This rigid upper half of a 41 mm self-rolling cat ball holds the works, frames the charging opening and lets status light out round it; 200,000 a year must survive 0.8 m drops, a 110 N squeeze and a 30 N thumb. From the ball's centre, it meets a lower half whose tongue is 18.0 mm in radius and 2.0 high, with a 2.3 mm notch at +Y for a key, and two 1.2 mm soft skins that join at Z 5.1; inside are a carrier whose round posts at the screws reach radius 13.8 and whose fork, with a 1.5 mm gap, straddles a rib at 0 degrees, a board with its top at Z 11.6, three 1.4 mm screws at radius 10.8 (0 and ±100 degrees) ending at Z 15.5, and a weight of radius 14.9 turning below Z -1.5. A USB-C socket, 3.16 x 8.94, stands at X 5.9 and a 2 mm switch stem on the axis, under a soft 16-lobed flap of radius 9.4 with its underside at Z 16.2, a 3.2 mm tether at X -6.8 and two catching lips at ±45 degrees, 3.2 wide, that reach radius 10.1 and rise to Z 16.8.

The status light has to pass through the part, so it is injection-moulded in translucent ABS. The wall is 1.3 mm, parted at the rim.

Both skins need an anchor at Z 5.1. A groove 2.4 mm wide, with its floor at radius 17.5, takes their beads. It would leave next to nothing of the plain wall, so the wall is thickened inward to about 1.1 mm behind it. The ring round the opening overhangs the upper skin's edge. Two slides form groove and overhang.

The flap's pocket has a 1.1 mm floor with openings for socket, stem, tether and the flap's two lips. A collar round the stem rises to Z 17.7, so it takes part of a hard thumb's push off the switch.

Three bosses with 1.1 mm pilot holes, 4.5 deep, take the screws and clamp the board. Six ribs run down the inside: three centre the carrier, and all end at Z -1.4, just over the weight's rim, where they stop it in a drop.

The part in build123d (millimetres):

```python
"""Button half."""

import math
from build123d import *

BALL_R = 20.5
DRAFT, RIB_DRAFT, ROOT_R, LEAD_IN = 1.0, 0.6, 0.4, 0.3
SKIN = 1.2
PLAY, RIM_PLAY, LATCH_PLAY = 0.05, 0.1, 0.15  # of seats, round the glued rim, and behind a catch
SEAM_Z = 5.1
GROOVE_R, GROOVE_W, GROOVE_DRAFT, GROOVE_BREAK, GROOVE_KEY_W = 17.5, 2.4, 5, 0.15, 2.0  # under the seam; it takes the beads of both skins
SHELL_R = BALL_R - SKIN
CAVITY_R = 18.0
RIM_BORE_R = 17.0
TONGUE_R = 18.0
TONGUE_H = 2.0
RIM_KEY_W = 2.0
BAND_R, BAND_Z = 16.4, 3.8  # the wall is thickened inward behind the groove
RING_R = 13.3
RING_WALL = 1.1
NAIL_ANGLE, NAIL_DISH_R, NAIL_DEPTH = 24.5, 4.8, 1.0
FLOOR_Z, FLOOR = 16.2, 1.1  # floor of the flap's pocket
COLLAR_D, COLLAR_BORE, COLLAR_Z = 5.4, 3.4, 17.7  # the flap lands on it before the switch is overloaded
BOSS_D = 3.2
PILOT_D = 1.1
PILOT_DEPTH = 4.5
SCREW_R, SCREW_ANGLES = 10.8, (0, 100, -100)  # uneven, so the board fits one way
GUIDE_R, GUIDE_W, GUIDE_Z = 13.85, 1.2, -1.4  # ribs that centre the carrier, and stop the weight in a drop
GUIDE_ANGLES = (*SCREW_ANGLES, 40, -40, 180)
LOBES, LOBE_TIP_R, LOBE_R, LOBE_NOTCH_R = 16, 9.4, 2.4, 0.7
FLAP_PLAY = 0.06
TETHER_X = -6.8
TETHER_D = 3.2
LIP_ANGLE, LIP_W, LIP_OUT, LIP_H = 45, 3.2, 0.7, 0.6
BOARD_T = 0.8
BOARD_Z = 10.8
SCREW_HOLE_D = 1.6
BOARD_TOP = BOARD_Z + BOARD_T
USB_X = 5.9
USB_WINDOW = (3.6, 9.3)
ON_BASE = (Align.CENTER, Align.CENTER, Align.MIN)
HANGING = (Align.CENTER, Align.CENTER, Align.MAX)


def polar(r, angle):
    return r * math.cos(math.radians(angle)), r * math.sin(math.radians(angle))


def leg(radius, other):
    """The second coordinate of a point on a circle."""
    return math.sqrt(radius**2 - other**2)


def lean(height, angle=DRAFT):
    return height * math.tan(math.radians(angle))


def level(z):
    return Plane.XY.offset(z)


def meridian(start, end):
    """An arc about the ball's centre."""
    return ThreePointArc(start, (Vector(start) + Vector(end)).normalized() * Vector(start).length, end)


def corners(sketch, *points):
    return [sketch.vertices().sort_by_distance(Vector(point))[0] for point in points]


def oval(size):
    """An outline with round ends, long along Y."""
    return SlotOverall(size[1], size[0], rotation=90)


SCREWS = [polar(SCREW_R, angle) for angle in SCREW_ANGLES]
RING_EDGE = (RING_R, leg(BALL_R, RING_R))
RING_FOOT = tuple(v * SHELL_R / BALL_R for v in RING_EDGE)  # the ring overhangs the skin's edge


def scallops(play=0.0):
    """The flap's outline: round lobes, with round notches between them."""
    pitch, centre_r = 360 / LOBES, LOBE_TIP_R - LOBE_R
    along, across = polar(centre_r, pitch / 2)
    notch_r = along + leg(LOBE_R + LOBE_NOTCH_R, across)
    lobe, notch = Vector(centre_r, 0), Vector(polar(notch_r, pitch / 2))
    meet = lobe + (notch - lobe).normalized() * (LOBE_R + play)
    with BuildSketch() as outline:
        with BuildLine():
            for k in range(LOBES):
                before, after, following = (p.rotate(Axis.Z, a * pitch) for p, a in ((Vector(meet.X, -meet.Y), k), (meet, k), (Vector(meet.X, -meet.Y), k + 1)))
                ThreePointArc(before, polar(LOBE_TIP_R + play, k * pitch), after)
                ThreePointArc(after, polar(notch_r - LOBE_NOTCH_R + play, (k + 0.5) * pitch), following)
        make_face()
    return outline.sketch


def skin_groove(grip=0.0, play=0.0):
    """The groove under the seam, with a shoulder for each skin, parted by two keys that line the skins' flutes up."""
    floor_r, key_w = GROOVE_R - grip, GROOVE_KEY_W / 2 + play
    edge_r = leg(SHELL_R, SEAM_Z + GROOVE_W / 2) - GROOVE_BREAK
    floor_w, edge_w, mouth_w = (GROOVE_W / 2 + lean(r - GROOVE_R, GROOVE_DRAFT) for r in (floor_r, edge_r, BALL_R))
    with BuildPart() as groove:
        with BuildSketch(Plane.XZ.shift_origin((0, 0, SEAM_Z))) as section:
            Polygon((floor_r, -floor_w), (BALL_R, -mouth_w), (edge_r + SKIN / 2, edge_w + SKIN / 2), (edge_r, edge_w), (floor_r, floor_w), align=None)
            fillet(section.vertices().group_by(Axis.X)[0], ROOT_R / 2 + grip)
        revolve()
        with BuildSketch(level(SEAM_Z)):
            Polygon((0, -key_w - lean(GROOVE_R)), (2 * GROOVE_R, lean(GROOVE_R) - key_w), (2 * GROOVE_R, key_w - lean(GROOVE_R)), (0, key_w + lean(GROOVE_R)), align=None)
            mirror(about=Plane.YZ)
        extrude(amount=GROOVE_W, both=True, mode=Mode.SUBTRACT)
    return groove.part


def lip_outline(play=0.0):
    """One lip in plan: it follows its lobe."""
    with BuildSketch() as outline:
        with Locations((LOBE_TIP_R - LOBE_R, 0)):
            Circle(LOBE_R + LIP_OUT + play)
        with Locations((LOBE_TIP_R - 1 + play, 0)):
            Rectangle(LOBE_R, LIP_W + 2 * play, align=(Align.MIN, Align.CENTER), mode=Mode.INTERSECT)
    return outline.sketch


def tongue(play=0.0, end_play=0.0):
    """The outside of the far half's tongue with its lead-in, from the equator up."""
    top_r, top_z = TONGUE_R + play - lean(TONGUE_H), TONGUE_H + end_play
    return [(TONGUE_R + play, 0), (top_r, top_z - LEAD_IN), (top_r - LEAD_IN, top_z)]


def flap_pocket():
    with BuildPart() as pocket:
        extrude(level(FLOOR_Z) * scallops(FLAP_PLAY), amount=BALL_R - FLOOR_Z + 1)
        fillet(pocket.edges().group_by(Axis.Z)[0], ROOT_R / 2)
    return pocket.part


def lip_windows():
    """Two windows that reach up through the floor and under the ring, and take the flap's lips."""
    with BuildPart() as windows:
        with BuildSketch(level(FLOOR_Z + LIP_H + PLAY)):
            with PolarLocations(0, 2, -LIP_ANGLE, 4 * LIP_ANGLE):
                add(lip_outline(RIM_PLAY))
        extrude(amount=-(FLOOR + LIP_H + PLAY), taper=-DRAFT)
    return windows.part


def guide_rib():
    """One rib along the dome, which reaches past the rim inside the far half's tongue."""
    mid_wall, free_r = (CAVITY_R + SHELL_R) / 2, RIM_BORE_R - RIM_PLAY
    top_z = leg(mid_wall, GUIDE_R)
    inner = [(GUIDE_R + lean(BOARD_Z - z, RIB_DRAFT), z) for z in (GUIDE_Z, top_z)]
    with BuildPart() as rib:
        with BuildSketch(Plane.XZ):
            in_wall = [(leg(mid_wall, z), z) for z in (top_z - 2, top_z - 4)]
            Polygon(*inner, *in_wall, (free_r, BAND_Z), (free_r - LEAD_IN, GUIDE_Z), align=None)
        extrude(amount=GUIDE_W, both=True)
        with BuildSketch(level(GUIDE_Z)):
            Rectangle(2 * BALL_R, GUIDE_W)
        extrude(amount=top_z - GUIDE_Z, taper=-RIB_DRAFT, mode=Mode.INTERSECT)
    return rib.part


ceiling_z, bay_r, bore_r = FLOOR_Z - FLOOR, RING_FOOT[0] - RING_WALL, BAND_R - lean(4)
with BuildPart() as half:
    with BuildSketch(Plane.XZ) as section:
        with BuildLine():
            dome = meridian((SHELL_R, 0), RING_FOOT)
            ring = meridian(RING_EDGE, (0, BALL_R))
            cavity = meridian((bay_r + lean(2), leg(CAVITY_R, bay_r + lean(2))), (bore_r, leg(CAVITY_R, bore_r)))
            Line(dome @ 1, ring @ 0)
            Polyline(ring @ 1, (0, ceiling_z), (bay_r, ceiling_z), cavity @ 0)
            Polyline(cavity @ 1, (BAND_R, BAND_Z), (RIM_BORE_R + LEAD_IN, TONGUE_H + LATCH_PLAY), *tongue(RIM_PLAY, LATCH_PLAY)[::-1], dome @ 0)
        make_face()
        fillet(corners(section, (bay_r, ceiling_z), cavity @ 0), ROOT_R)
        fillet(corners(section, RING_FOOT), ROOT_R / 4)
    revolve()
    add(skin_groove(), mode=Mode.SUBTRACT)
    # Key in the rim
    with Locations((0, RIM_BORE_R + LEAD_IN, 0)):
        Box(RIM_KEY_W, RING_WALL, TONGUE_H + 2 * LATCH_PLAY, align=(Align.CENTER, Align.MIN, Align.MIN))
    # Pocket for the flap, and the nail recess
    add(flap_pocket(), mode=Mode.SUBTRACT)
    z, x = polar(BALL_R + NAIL_DISH_R - NAIL_DEPTH, NAIL_ANGLE)
    with Locations((x, 0, z)):
        Sphere(NAIL_DISH_R, rotation=(90, 0, 90), mode=Mode.SUBTRACT)
    # Collar round the switch's stem and the flap's pip
    with Locations((0, 0, FLOOR_Z)):
        Cone(COLLAR_D / 2 + lean(COLLAR_Z - FLOOR_Z), COLLAR_D / 2, COLLAR_Z - FLOOR_Z, align=ON_BASE)
    fillet(half.edges().filter_by(GeomType.CIRCLE).filter_by(lambda edge: abs(edge.radius - COLLAR_D / 2) < 0.1 and edge.is_closed), ROOT_R / 2)
    # Screw bosses
    with BuildSketch(level(BOARD_TOP)):
        with Locations(*SCREWS):
            Circle(BOSS_D / 2)
    extrude(amount=ceiling_z - BOARD_TOP + 0.2, taper=-DRAFT)
    with BuildSketch(level(BOARD_TOP)):
        with Locations(*SCREWS):
            Circle(PILOT_D / 2)
    extrude(amount=PILOT_DEPTH, mode=Mode.SUBTRACT)
    with Locations(*((x, y, BOARD_TOP) for x, y in SCREWS)):
        Cone(SCREW_HOLE_D / 2, PILOT_D / 2, LEAD_IN, align=ON_BASE, mode=Mode.SUBTRACT)
    # Ribs centre the carrier's standoffs, and end just over the weight's rim; the first one keys the carrier's fork
    guide = guide_rib()
    add([guide.rotate(Axis.Z, angle) for angle in GUIDE_ANGLES])
    # Openings in the floor for socket, switch and tether
    with BuildSketch(level(COLLAR_Z)):
        Circle(COLLAR_BORE / 2)
    extrude(amount=ceiling_z - COLLAR_Z, mode=Mode.SUBTRACT)
    with BuildSketch(level(FLOOR_Z)):
        with Locations((USB_X, 0)):
            oval(USB_WINDOW)
        with Locations((TETHER_X, 0)):
            Circle(TETHER_D / 2 + PLAY)
    extrude(amount=-FLOOR, mode=Mode.SUBTRACT)
    # Lead-ins for the socket from inside, and for the tether's head from outside
    with BuildSketch(level(ceiling_z + LEAD_IN)):
        with Locations((USB_X, 0)):
            oval(USB_WINDOW)
    extrude(amount=-LEAD_IN, taper=-30, mode=Mode.SUBTRACT)
    with Locations((TETHER_X, 0, FLOOR_Z)):
        Cone(TETHER_D / 2 + PLAY, TETHER_D / 2 + PLAY + LEAD_IN, LEAD_IN, align=HANGING, mode=Mode.SUBTRACT)
    add(lip_windows(), mode=Mode.SUBTRACT)

result = half.part
```
